This lid closes the top of a sewer robot's hull, filled with gas at 1.1 bar, and carries what sits on the roof; 200 are needed a year. Measured from the joint face at the hull's centre (x across, y forward, z up), the hull is 88 × 266 mm with a 57 × 236 mm opening (7 mm corners), widened to 63 mm over its middle 160 mm, an O-ring of 68.8 × 241.8 mm in its own face, and M4 threads at x ±39, y ±38 and ±114. On the roof go a lamp bridge (underside at z 21, two M5 screws at x ±25, y -70, legs from x 37.5 to 42 and y -81 to -44, reaching down to z 8), its M12 × 1 socket at y -69 (seal face at z 14, 14 mm hexagon, wrench 21 mm across), an M8 × 1 gas valve at y 78 (seal face at z 12), and a locating transmitter with a sealed 8 mm stem, 5 mm long, at y 35 and M3 screws at y 10 and 60.

Everything on the roof pierces or loads a gas-tight wall, so I mill the lid from 6061 and anodise it. A 2 mm lip with 0.15 mm of play centres it in the opening.

Gas pushes with 0.11 MPa × 68.8 × 241.8 mm = 1.8 kN, or 230 N on each of eight M4 screws. Their heads sit in scallops 3.8 mm above the joint.

The roof stands at z 21 to meet the bridge. Two rooms milled from below leave 4 mm there, which the transmitter's stem passes, and save about 170 g. Over a 50 mm span that wall sees at most 0.75 × 0.11 × 50² / 4² = 13 MPa. A rib between the rooms takes the screw at y 10, and the threads for the M3 and M5 screws end blind, so none of them can leak.

Wells of 22 and 20 mm sink the socket and the valve; the first admits the wrench. Side notches clear the inner faces of the bridge's legs by 0.1 mm.

The model, in CadQuery:

```python
"""Top lid. z is measured from the ground here, so the joint face lies at z = 122."""

import math
import cadquery as cq

PITCH = {1.6: 0.35, 2: 0.4, 2.5: 0.45, 3: 0.5, 4: 0.7, 5: 0.8}  # ISO 261 coarse
CLEARANCE = {1.6: 1.8, 2: 2.4, 2.5: 2.9, 3: 3.4, 4: 4.5, 5: 5.5}  # ISO 273 medium
COUNTERBORE = {1.6: (3.4, 1.8), 3: (6, 3.2), 4: (8, 4.2), 5: (9.5, 5.2)}  # for ISO 4762: across, deep
LEAD = 0.4  # lead-in of bores and spigots
BODY_W = 88
BODY_Z1 = 122
BODY_L = 266
BAY_L = 236
BAY_R = 7
UPPER_BAY_W = 57
COVER_T = 8
SUMP_THREAD = 6.8
LID_SCREWS = [(x, y) for x in (39, -39) for y in (-114, -38, 38, 114)]
HOOD_EAVE, HOOD_TOP, HOOD_TOP_W, HOOD_TOP_L = 124, 143, 70, 200  # the raised top lid
HOOD_ROOM_W, HOOD_LOW_ROOM, HOOD_ROOM, HOOD_ROOM_Y = 50, 126, 139, ((-56, 4), (16, 54))  # the rib between the high rooms takes a screw of the sonde
LIP_H = 2
LIP_PLAY = 0.15
SCALLOP_Z = BODY_Z1 + COVER_T - COUNTERBORE[4][1]
VALVE_Y, VALVE_THREAD, VALVE_WELL, VALVE_Z = 78, (8, 1), 20, 134  # the fill valve is sunk in the lid
SONDE_Y = 35
STEM_D = 8
SONDE_SCREWS = [(0, SONDE_Y + y) for y in (25, -25)]
BRIDGE_W = 84
LEG_T = 4.5
LEG_Z = 130
BRIDGE_Y0 = -81
BRIDGE_Y1 = -44
BRIDGE_SCREWS, BRIDGE_THREAD, NOTCH_Z = [(x, -70) for x in (25, -25)], 9.5, LEG_Z - 0.2
BOOT_Y = -69
LAMP_SOCKET_THREAD = (12, 1)
LAMP_WELL, LAMP_WELL_Z = 22, 136  # the well takes a 14 mm socket wrench, which is up to 21 across


def tapped(body, points, m, deep):
    """A blind thread; its core hole runs two pitches further."""
    return body.pushPoints(points).cboreHole(m - PITCH[m], m, deep, deep + 2 * PITCH[m])


def rounded(width, length, radius, z0, z1):
    """An upright block with rounded corners."""
    return (
        cq.Workplane("XY", origin=(0, 0, z0))
        .box(width, length, z1 - z0, centered=(True, True, False))
        .edges("|Z")
        .fillet(radius)
    )


def leg_notch(side):
    return rounded(20, BRIDGE_Y1 - BRIDGE_Y0 + 4, 2.2, NOTCH_Z, HOOD_TOP).translate(
        (side * (BRIDGE_W / 2 - LEG_T + 9.9), (BRIDGE_Y0 + BRIDGE_Y1) / 2, 0)
    )


LIP_Z = BODY_Z1 - LIP_H

hood = (
    cq.Workplane("XY", origin=(0, 0, HOOD_EAVE))
    .rect(BODY_W, BODY_L)
    .workplane(offset=HOOD_TOP - HOOD_EAVE)
    .rect(HOOD_TOP_W, HOOD_TOP_L)
    .loft(ruled=True)
)
lid = (
    cq.Workplane("XY", origin=(0, 0, BODY_Z1))
    .box(BODY_W, BODY_L, HOOD_EAVE - BODY_Z1, centered=(True, True, False))
    .union(hood)
    .union(rounded(UPPER_BAY_W - 2 * LIP_PLAY, BAY_L - 2 * LIP_PLAY, BAY_R - LIP_PLAY, LIP_Z, BODY_Z1))
)

# the low room of the top lid, then its high ones
lid = lid.cut(rounded(HOOD_ROOM_W, BAY_L - UPPER_BAY_W + HOOD_ROOM_W, BAY_R, LIP_Z, HOOD_LOW_ROOM))
for start, end in HOOD_ROOM_Y:
    room = rounded(HOOD_ROOM_W, end - start, BAY_R, LIP_Z, HOOD_ROOM)
    lid = lid.cut(room.translate((0, (start + end) / 2, 0)))

# scallops for the screw heads, and notches for the legs of the lamp bridge
scallops = (
    cq.Workplane("XY", origin=(0, 0, SCALLOP_Z))
    .pushPoints([(x + math.copysign(5, x), y) for x, y in LID_SCREWS])
    .slot2D(10 + COUNTERBORE[4][0], COUNTERBORE[4][0])
    .extrude(HOOD_TOP - BODY_Z1)
)
lid = lid.cut(scallops)
for side in (1, -1):
    lid = lid.cut(leg_notch(side))

# holes, all measured down from the top
lid = (
    lid.copyWorkplane(cq.Workplane("XY", origin=(0, 0, HOOD_TOP)))
    .pushPoints(LID_SCREWS)
    .hole(CLEARANCE[4], HOOD_TOP - BODY_Z1)
)
lid = tapped(lid, BRIDGE_SCREWS, 5, BRIDGE_THREAD)
lid = (
    lid.pushPoints([(0, BOOT_Y)])
    .cboreHole(LAMP_SOCKET_THREAD[0], LAMP_WELL, HOOD_TOP - LAMP_WELL_Z, HOOD_TOP - HOOD_LOW_ROOM)
    .pushPoints([(0, SONDE_Y)])
    .cskHole(STEM_D, STEM_D + 2 * LEAD, 90, HOOD_TOP - HOOD_ROOM)
)
lid = tapped(lid, SONDE_SCREWS, 3, SUMP_THREAD)
lid = lid.pushPoints([(0, VALVE_Y)]).cboreHole(
    VALVE_THREAD[0], VALVE_WELL, HOOD_TOP - VALVE_Z, HOOD_TOP - HOOD_LOW_ROOM
)

result = lid
```
